Every motor pod on our drone holds a speed controller, and it needs a carrier. Positions are from the rotor's axis, x outward. The controller is a sleeved board, 50 x 25 x 8 mm and 27 g, centred at (1, -2.5). It must hang below the carrier, in the open air.

The pod's frame has an opening from x = -26 outward. It reaches 20.5 mm either side of the centreline at x = -22, and 21.5 mm from x = -16.5 on. Beyond x = 20.1 it widens to 22.1 mm either side, as far as x = 27.1. Two M2.5 screws stand at (24, ±19), and two small ledges at (-20.5, ±19.5) support from below. The motor's three phase leads, 2.2 mm thick, come down at x = -2.5, y = 13 to 18. There is steady vibration. Some 3,600 a year will be needed.

Only 27 g hangs here, so 1.2 mm phenolic laminate is stiff enough, and it doesn't conduct if the controller's sleeve wears through. It is routed flat and needs no tool of its own.

Two ears at the outer end, 43.4 mm across, carry 2.7 mm holes for the pod's screws. The inner end simply rests on the ledges and needs no screws. The body of the plate is 39 mm wide, which leaves 1 mm to the frame at the inner end and 2 mm where the cable ties pass.

Notches from x = -7 to 5 cut in to 11 mm from the centreline and let the phase leads pass. I cut one on both sides, though only one is used, so the plate can't be fitted the wrong way up. The controller is stuck on below with foam tape. Cable ties go round plate and board on either side of the notches.

The part in FreeCAD (millimetres):

```python
"""Controller plate."""

import FreeCAD as App
import Part
from FreeCAD import Vector

CLEAR = {2.5: 2.7, 3: 3.2, 4: 4.2}  # close clearance holes
CORNER_R = 1.2  # of routed outlines
SHELF_T = 1.2
NOSE_SCREW = (24, 19)
CONTROLLER_PLATE_OUTLINE = [(-22, 19.5), (-7, 19.5), (-7, 11), (5, 11), (5, 19.5), (20, 19.5), (21.5, 21.7), (26.7, 21.7)]


def both_sides(half):
    """An outline from its half above the x axis, anticlockwise."""
    return [(x, -y) for x, y in half] + half[::-1]


def rounded(points, thickness, radius=CORNER_R):
    corners = [Vector(x, y, 0) for x, y in points]
    outline = Part.Face(Part.makePolygon(corners + corners[:1]))
    solid = outline.extrude(Vector(0, 0, thickness))
    upright = [e for e in solid.Edges if e.BoundBox.ZLength > thickness / 2]
    return solid.makeFillet(radius, upright)


NOSE_SCREWS = [(NOSE_SCREW[0], way * NOSE_SCREW[1]) for way in (-1, 1)]

plate = rounded(both_sides(CONTROLLER_PLATE_OUTLINE), SHELF_T)
for x, y in NOSE_SCREWS:
    plate = plate.cut(Part.makeCylinder(CLEAR[2.5] / 2, SHELF_T + 2, Vector(x, y, -1)))

result = plate
Part.show(result)
```
